The centre of a crawler undercarriage is joined to each track frame by four upright ribs. This part closes their sloping upper edges, one on each side.

Datum: the machine's centre, x across, y along the tracks, z up from the ground.

- Ribs: 25 mm thick, at y = ±250 and ±640 mm. Their upper edges fall from x 700, z 870 to x 1,040, z 570.
- Inner neighbour: the edge of a 40 mm plate at x 700, straight as far as y = ±580 mm, where its rounded corners begin. Outer neighbour: the track frame, a hollow section with its side at x 1,040, its top at z 568 and its corner rounded by 32 mm. On that top lie the 12 mm thick feet of two carrier rollers, from x 1,050 outward and from y = ±460 to ±740 mm.
- One track pulls with up to 85 kN along y, and brakes with up to 102 kN. At worst the whole machine, 324 kN, stands on one track.
- Mud, stones and standing water.
- 12 a year.

The track's pull runs along the machine, across the ribs' weak direction. Alone, four 25 mm ribs would bend sideways over the 340 mm between centre and track: 102 kN / 4 × 170 mm is 4.3 kNm in each, about 185 MPa at the track frame, where they are 225 mm high, on top of the upright load. A plate welded over them, and along its upper and lower edges to the 40 mm plate and the track frame, takes the same load in shear, at 102,000 / (1,360 × 15) = 5 MPa, or 6 MPa where it meets the 1,160 mm of straight edge at x 700.

So the part is a flat 15 mm plate of S355, cut as a rectangle with its lower edge bevelled. The slope is 453 mm long, but a plate of that length would be too short: the track frame's corner is rounded, and the lower edge would end 15 mm off it, too far to weld, so that the shear would have no direct way into the plate and mud would get in. The plate is therefore 465 mm long on its underside, which leaves a gap of 3 mm for the weld, and its lower edge is bevelled by 45°, back to 450 mm on top. Cut square, it would run into the carrier rollers' feet; bevelled, it clears them by nearly 2 mm. Beneath the feet the weld must stay below z 568, where a throat of 4 mm is enough: even along the whole edge it would bear only 102,000 / (1,360 × 4) = 19 MPa. Its width of 1,360 mm stands 27.5 mm past the outer ribs, which gives the fillet welds a ledge. It also acts as an upper flange to the ribs when the machine leans on one track. Sloping, and welded to the track frame, it sheds mud.

CAD program (FreeCAD, mm):

```python
"""Leg plate, drawn flat: the origin is the middle of its upper edge, x runs down the slope, y along the tracks, and z out from the ribs."""

import FreeCAD as App
import Part
from FreeCAD import Vector
from math import hypot

GAUGE = 2380
TRACK_FRAME_W = 300
CAR_RIBS = (-640, -250, 250, 640)
CAR_HALF = 700
BELLY_T = 15
SEAT_Z = 870
CAR_LEG = (GAUGE / 2 - TRACK_FRAME_W / 2, 570)
LEG_REACH = 11.6  # past the end of the slope, to 3 from the track frame's rounded corner


def make_leg_plate():
    """Its lower edge is bevelled by 45 degrees, to clear the carrier rollers' feet."""
    length = hypot(CAR_LEG[0] - CAR_HALF, SEAT_Z - CAR_LEG[1]) + LEG_REACH
    half_width = CAR_RIBS[-1] + 40
    points = [(0, 0), (length, 0), (length - BELLY_T, BELLY_T), (0, BELLY_T), (0, 0)]
    profile = Part.makePolygon([Vector(x, -half_width, z) for x, z in points])
    return Part.Face(profile).extrude(Vector(0, 2 * half_width, 0))


result = make_leg_plate()
Part.show(result)
```
